Each arm of a clockwork figure swings level from the shoulder, driven by a slide behind it. This part runs from slide to elbow. Datum: the upright shoulder axis, heights from the arm's middle plane, in mm.

- Lower body lug: top at -4.2, 2.5 thick, bore 3.4. Upper lug: from 3.5 to 6, bore 2.7.
- A screw enters from above: head seat at 6.2, plain shank 2.5 × 4.8, then a 1.7 thread.
- The slide's notch, 3.4 wide from -0.7 to 1.1, runs fore and aft and moves from 2.7 to 6.5 inboard of the axis.
- The elbow is 25 ahead. The forearm's half lies below the middle plane there, with a screw like the first, its shank ending at -0.6.
- Swing: 18 to 48 degrees outward.
- A child may push the fist, 48.5 from the axis, with 10 N sideways or vertically.
- One shape for both sides; 1,000,000 a year.

One shape for left and right means symmetry about the arm's length. It is moulded in ABS, parted on the middle plane with steps.

Below, a 3.2 mm stub turns in the lower lug. Above, the screw's shank is tightened on a spigot at 1.4 mm and becomes the upper journal.

Behind the axis a tapering tongue passes under the slide and carries a 3.2 mm pin up into the notch, 6.5 / sin 48 = 8.7 mm from the axis. A sideways 10 N at the fist puts 10 × 48.5 / 8.7 = 56 N on that pin, so the tongue is 5.8 mm wide at its root.

At the elbow only the upper half goes on. With its top at 3.2 mm, as nearer the shoulder, it would be 2.7 mm high, and 10 N up or down at the fist would give about 60 MPa there, more than the 45 or so that ABS bears. So from 16 mm ahead of the axis to the elbow's pad the top rises to 4 mm, level with the pad, which makes the section 3.5 mm high: 60 × (2.7 / 3.5)² = 36 MPa. Sideways it bears about 30. The body's front half brings its part of the upper lug on from ahead, over the arm, which must then stand at least 22 degrees outward for the raised top to clear it. A 4.5 mm sleeve reaches down into the forearm and lengthens the bore to 4.4 mm against cocking.

The upper half starts 2.6 mm ahead of the axis, to leave room for the screw. A slot between it and the spigot would leave the arm only 3.2 mm high. Up or down, 10 × 46 = 460 N mm would give about 70 MPa there, and sideways over 50, as the round eye narrows toward the slot's end. So this place is filled at the arm's full width up to the spigot's 1.4 mm, which makes the section 4.6 mm high and brings it to about 36 MPa up or down. Sideways its section modulus is 12.5 mm³: 460 / 12.5 = 37 MPa.

Both sections thus withstand the 10 N, vertically and sideways, with 45 / 37 = 1.2 times the strength they need.

CAD program (CadQuery, mm):

```python
"""Upper arm. It turns on a stub below and on its screw above. A sleeve lengthens the elbow's bore downward, so that the forearm cocks less."""

import cadquery as cq

DRAFT = 1
PLAY = 0.2  # of a pivot, across and along
LEAD_IN, SMALL_LEAD_IN = 0.3, 0.2
SPIGOT_D = 4
SHANK_D, SHANK_L = 2.5, 4.8
THREAD_PILOT_D = 1.35
THREAD_MOUTH = 0.15
SEAT_DEPTH = 0.6
EYE_D = SHANK_D + PLAY
TORSO_TOP = 55
ARM_LEVEL, ARM_H, ARM_W, ARM_EYE_R, ARM_EDGE_R = 49, 6.4, 4.5, 3.2, 0.5
UPPER_ARM_L = 25
UPPER_ARM_H = 5
SHOULDER_STEP = 2.6
ELBOW_LAP = 7.8
RISE_AT = 16  # from here to the elbow the top is level with the pad, for strength
PAD_D, PAD_H, LAP_GAP = 5, 0.8, 0.5
SLEEVE_D = 4.5
STUB_D = 3.2
STUB_L = 2
SHOULDER_SEAT = TORSO_TOP + PLAY - SHANK_L - ARM_LEVEL
ELBOW_SEAT = -SEAT_DEPTH
TONGUE_L, TONGUE_TOP, TONGUE_T, TONGUE_END_R, TONGUE_PIN_D, TONGUE_PIN_H = 8.7, -0.9, 2.7, 1.8, 3.2, 1.8


def pin(at, d, start, end, mouth=0):
    """A round pin or hole along z; mouth flares it at its start, or chamfers its far end if negative."""
    r, way = d / 2, 1 if end > start else -1
    if mouth > 0:
        side = [(r + mouth, start), (r, start + way * mouth), (r, end)]
    elif mouth < 0:
        side = [(r, start), (r, end + way * mouth), (r + mouth, end)]
    else:
        side = [(r, start), (r, end)]
    return (
        cq.Workplane("XZ")
        .polyline([(0, start), *side, (0, end)])
        .close()
        .revolve(360, (0, 0, 0), (0, 1, 0))
        .translate((*at, 0))
    )


def bar_outline(start, end, width=ARM_W):
    return cq.Workplane("XY").moveTo((start + end) / 2, 0).rect(end - start, width)


def eye(at, height):
    """A round eye from the middle plane up, or down if the height is negative."""
    return (
        cq.Workplane("XY")
        .moveTo(*at)
        .circle(ARM_EYE_R)
        .extrude(height, taper=DRAFT)
        .faces(">Z" if height > 0 else "<Z")
        .edges()
        .fillet(ARM_EDGE_R)
    )


def half_bar(start, end, height):
    return (
        bar_outline(start, end)
        .extrude(height, taper=2 * DRAFT)
        .faces(">Z" if height > 0 else "<Z")
        .edges("|X")
        .fillet(ARM_EDGE_R)
    )


def lap_room():
    """The room between the halves of the elbow."""
    return bar_outline(UPPER_ARM_L - ELBOW_LAP, UPPER_ARM_L + ELBOW_LAP, 2 * ELBOW_LAP).extrude(LAP_GAP, taper=30)


def tongue():
    """Behind the shoulder, tapering from its eye to the pin that the slider drives."""
    root = ARM_EYE_R - LEAD_IN
    return (
        cq.Workplane("XY", origin=(0, 0, TONGUE_TOP))
        .moveTo(-TONGUE_L, TONGUE_END_R)
        .lineTo(0, root)
        .lineTo(0, -root)
        .lineTo(-TONGUE_L, -TONGUE_END_R)
        .threePointArc((-TONGUE_L - TONGUE_END_R, 0), (-TONGUE_L, TONGUE_END_R))
        .close()
        .extrude(-TONGUE_T)
    )


def shoulder_pilot():
    return pin((0, 0), THREAD_PILOT_D, SHOULDER_SEAT, -ARM_H / 2 - PAD_H - STUB_L, THREAD_MOUTH)


half, elbow = ARM_H / 2, (UPPER_ARM_L, 0)
result = (
    half_bar(0, UPPER_ARM_L - ELBOW_LAP, half - UPPER_ARM_H)
    .union(half_bar(SHOULDER_STEP, UPPER_ARM_L, half))
    .union(half_bar(RISE_AT, UPPER_ARM_L, half + PAD_H))
    .union(eye((0, 0), -half))
    .union(eye(elbow, half))
    .union(pin((0, 0), PAD_D, -half, -half - PAD_H))
    .union(pin((0, 0), STUB_D, -half - PAD_H, -half - PAD_H - STUB_L, -SMALL_LEAD_IN))
    .union(pin((0, 0), SPIGOT_D, 0, SHOULDER_SEAT))
    .union(bar_outline(0, SHOULDER_STEP + 1).extrude(SHOULDER_SEAT, taper=2 * DRAFT))  # joins spigot and upper half, where a slot would weaken the arm
    .cut(lap_room())
    .union(pin(elbow, PAD_D, half, ELBOW_SEAT + SHANK_L - PLAY, -LEAD_IN))
    .union(pin(elbow, SLEEVE_D, LAP_GAP, ELBOW_SEAT + PLAY, -SMALL_LEAD_IN))
    .union(tongue())
    .union(pin((-TONGUE_L, 0), TONGUE_PIN_D, TONGUE_TOP, TONGUE_TOP + TONGUE_PIN_H, -SMALL_LEAD_IN))
    .cut(shoulder_pilot())
    .cut(pin(elbow, EYE_D, ELBOW_SEAT + SHANK_L - PLAY, ELBOW_SEAT, SMALL_LEAD_IN))
)
```
